- Stands a satellite receiver's mast on a drone's upper deck.
- Datum: mast axis at the deck's top face.
- Mast: tube of 8 mm outside and 6 mm inside. Its lower end stands 13 mm above the deck.
- Deck: 1.5 mm sheet with two 3.4 mm holes, 11 mm to each side of the axis, square to the line toward the hub's centre. Screws can come from below.
- The receiver's four thin wires come down inside the tube and must leave toward the hub's centre.
- The receiver weighs 35 g. A careless hand may push it with 10 N, 150 mm above the deck.
- Outdoors, close to live power lines.
- 90 a year.

The hand's push decides this part: 10 N × 150 mm is 1.5 N m. Toward or away from the hub the foot tips over the edge of its round base, at worst 7.4 mm from the axis. That pulls each of the two screws with about 100 N. A 2.9 mm tapping screw with 8 mm in nylon, point included, holds this at about 2 MPa of thread shear.

So the base is a pad 30 × 9 mm and 9 mm high, with a pilot hole at each end. From it rises a cone, up to 30 mm above the deck. The mast is bonded 17 mm deep in it, in an 8.2 mm bore that leaves room for glue. The wall is about 2.4 mm at the top and thicker below, where the bending grows.

Under the tube a 6.4 mm bore turns into a 6 mm wide opening toward the hub for the wires. PA12 printed from powder gives the crossing bores without tools. A conductive coat shields it near the line.

The part in FreeCAD (millimetres):

```python
"""Mast foot."""

import FreeCAD as App
import Part
from FreeCAD import Vector

MAST_D = 8
MAST_SEAT = 13
MAST_SCREW = 11
PILOT = 2.3
GLUE_PLAY = 0.2
SIDES = (-1, 1)


def block(xs, ys, zs):
    size = [b - a for a, b in (xs, ys, zs)]
    return Part.makeBox(*size, Vector(xs[0], ys[0], zs[0]))


def rod(a, b, d):
    run = Vector(*b) - Vector(*a)
    return Part.makeCylinder(d / 2, run.Length, Vector(*a), run)


def bore(mouth, floor, d, lead=0.5):
    """A hole with a lead-in at its mouth."""
    run = Vector(*floor) - Vector(*mouth)
    cone = Part.makeCone(d / 2 + lead, d / 2 - lead, 2 * lead, Vector(*mouth), run)
    return rod(mouth, floor, d).fuse(cone)


r = 9 / 2
y = MAST_SCREW + 4 - r  # centre of each rounded end
slot = Part.Wire([
    Part.LineSegment(Vector(r, -y, 0), Vector(r, y, 0)).toShape(),
    Part.Arc(Vector(r, y, 0), Vector(0, y + r, 0), Vector(-r, y, 0)).toShape(),
    Part.LineSegment(Vector(-r, y, 0), Vector(-r, -y, 0)).toShape(),
    Part.Arc(Vector(-r, -y, 0), Vector(0, -y - r, 0), Vector(r, -y, 0)).toShape(),
])
foot = Part.Face(slot).extrude(Vector(0, 0, 9))
foot = foot.fuse(Part.makeCone(8, 6.5, 30)).removeSplitter()
foot = foot.cut(bore((0, 0, 30), (0, 0, MAST_SEAT), MAST_D + GLUE_PLAY))
foot = foot.cut(rod((0, 0, 0), (0, 0, MAST_SEAT), 6.4))
foot = foot.cut(block((-9, 0), (-3, 3), (0, 10)))  # the receiver's cable leaves here
for s in SIDES:
    foot = foot.cut(bore((0, s * MAST_SCREW, 0), (0, s * MAST_SCREW, 9), PILOT, 0.3))

result = foot.removeSplitter()
Part.show(result)
```
